An operator's console with stop button and mains inlet sits on the side of a printer's control box. Its shell must come off for wiring, so it needs a base that stays on the box. Across is measured from the box wall's inner edge, up and down from the console's middle.

- The box wall is only 70 mm wide. It offers M4 threads at 9 and 43 mm across, 32 mm up and down.
- Two cable holes at 28 mm across, 16 mm up and down, have grommets with 29 mm rims.
- The shell is 127.6 x 79.6 mm inside before its powder coat, starting at 1.2 mm across. M4 screws come through its top and bottom, at 15 and 115 mm across and 10 mm off the wall.
- Pulling the mains plug puts 50 N outward at 101 mm across.
- 200 a year, indoors, earthed through its box screws, which have serrated washers under their heads.

The base has to give threads to the shell's top and bottom and lie flat on the box, so it is a shallow channel: 1.2 mm DC01 steel, cut by laser, with two lips folded up 18 mm. The lips carry four clinch nuts, because the sheet is too thin for a thread. They also stiffen the half that hangs past the 70 mm wall.

It measures 127 x 79 mm, which leaves 0.3 mm at each end and at each lip in bare metal. At the lips 0.1 mm would be too little: powder on lip and shell, 0.06 to 0.08 mm each, takes 0.12 to 0.16 mm, so the shell would jam. The 0.3 mm leaves at least 0.14 mm coated, which the screws draw up with no harm to the shell.

The plug's pull acts 92 mm from the far row of box screws, and the rows are 34 mm apart. The near row therefore holds 50 x 92 / 34 = 135 N, shared by two M4 screws.

One slot, 62 x 30 mm, clears both grommet rims by 0.5 mm. The piece is tumbled and powder coated. The coat insulates, so the serrated washers of the box screws must bite through it to earth the base.

The part in FreeCAD (millimetres):

```python
"""Console back. x runs across from the console's middle, 65 mm from the box wall's inner edge; y is up; z points away from the box, from its wall."""

import math

import FreeCAD as App
import Part
from FreeCAD import Vector

UP = Vector(0, 0, 1)
CLEARANCE = {3: 3.4, 4: 4.5, 5: 5.5, 6: 6.6, 8: 9}
CLINCH_HOLE = {3: 4.2, 4: 5.4}


def spots(points, z, way=UP):
    """Places on a face, each a point and the way out of the face."""
    return [(Vector(x, y, z), way) for x, y in points]


def grid(xs, ys):
    return [(x, y) for x in xs for y in ys]


def pair(half, middle=0):
    return (middle - half, middle + half)


BOX_T = 1.2
CONSOLE_PLAY = 0.3  # at each lip, in bare metal: the powder on lip and shell takes up to 0.16
GLAND_HOLE_D = 25
CONSOLE_W = 130
CONSOLE_H = 82
CONSOLE_LIP = 18
CONSOLE_BOX_HOLES, CONSOLE_WAYS = grid((-56, -22), pair(32)), grid((-37,), pair(16))  # one way for the signals, one for the mains
CONSOLE_SCREW_X, CONSOLE_SCREW_IN = pair(50), 10


def bores(d, places, depth):
    return [Part.makeCylinder(d / 2, depth, point, way * -1) for point, way in places]


def clearance(m, places, depth):
    return bores(CLEARANCE[m], places, depth)


def tray(x, y, t, r, high):
    """Bent sheet: a floor on z = 0 inside the outer sizes x and y, with upright walls of the given height at the front and back."""
    bend = r + t
    front, back = y[0] + bend, y[1] - bend

    def at(py, pz):
        return Vector(x[0], py, pz)

    def on_bend(middle, side, radius):
        reach = radius * math.sqrt(0.5)
        return at(middle + side * reach, bend - reach)

    profile = Part.Wire([
        Part.makeLine(at(y[0], high), at(y[0], bend)),
        Part.Arc(at(y[0], bend), on_bend(front, -1, bend), at(front, 0)).toShape(),
        Part.makeLine(at(front, 0), at(back, 0)),
        Part.Arc(at(back, 0), on_bend(back, 1, bend), at(y[1], bend)).toShape(),
        Part.makeLine(at(y[1], bend), at(y[1], high)),
        Part.makeLine(at(y[1], high), at(y[1] - t, high)),
        Part.makeLine(at(y[1] - t, high), at(y[1] - t, bend)),
        Part.Arc(at(y[1] - t, bend), on_bend(back, 1, r), at(back, t)).toShape(),
        Part.makeLine(at(back, t), at(front, t)),
        Part.Arc(at(front, t), on_bend(front, -1, r), at(y[0] + t, bend)).toShape(),
        Part.makeLine(at(y[0] + t, bend), at(y[0] + t, high)),
        Part.makeLine(at(y[0] + t, high), at(y[0], high)),
    ])
    return Part.Face(profile).extrude(Vector(x[1] - x[0], 0, 0))


def slot(x, y, r, depth):
    """An upright slot from z = 0, with its end centres at the two heights y."""
    outline = Part.Wire([
        Part.makeLine(Vector(x + r, y[0], 0), Vector(x + r, y[1], 0)),
        Part.Arc(Vector(x + r, y[1], 0), Vector(x, y[1] + r, 0), Vector(x - r, y[1], 0)).toShape(),
        Part.makeLine(Vector(x - r, y[1], 0), Vector(x - r, y[0], 0)),
        Part.Arc(Vector(x - r, y[0], 0), Vector(x, y[0] - r, 0), Vector(x + r, y[0], 0)).toShape(),
    ])
    return Part.Face(outline).extrude(Vector(0, 0, depth))


CONSOLE_BACK_HALF = CONSOLE_H / 2 - BOX_T - CONSOLE_PLAY


def console_screws(half):
    return [(Vector(x, side * half, CONSOLE_SCREW_IN), Vector(0, side, 0)) for x, side in grid(CONSOLE_SCREW_X, (1, -1))]


back = tray(pair(CONSOLE_W / 2 - BOX_T - 0.3), pair(CONSOLE_BACK_HALF), BOX_T, BOX_T, CONSOLE_LIP)
holes = clearance(4, spots(CONSOLE_BOX_HOLES, BOX_T), BOX_T)
holes += bores(CLINCH_HOLE[4], console_screws(CONSOLE_BACK_HALF), BOX_T)
# room for the box's two grommets
holes.append(slot(CONSOLE_WAYS[0][0], (CONSOLE_WAYS[0][1], CONSOLE_WAYS[1][1]), (GLAND_HOLE_D + 5) / 2, BOX_T))

result = back.cut(holes).removeSplitter()
Part.show(result)
```
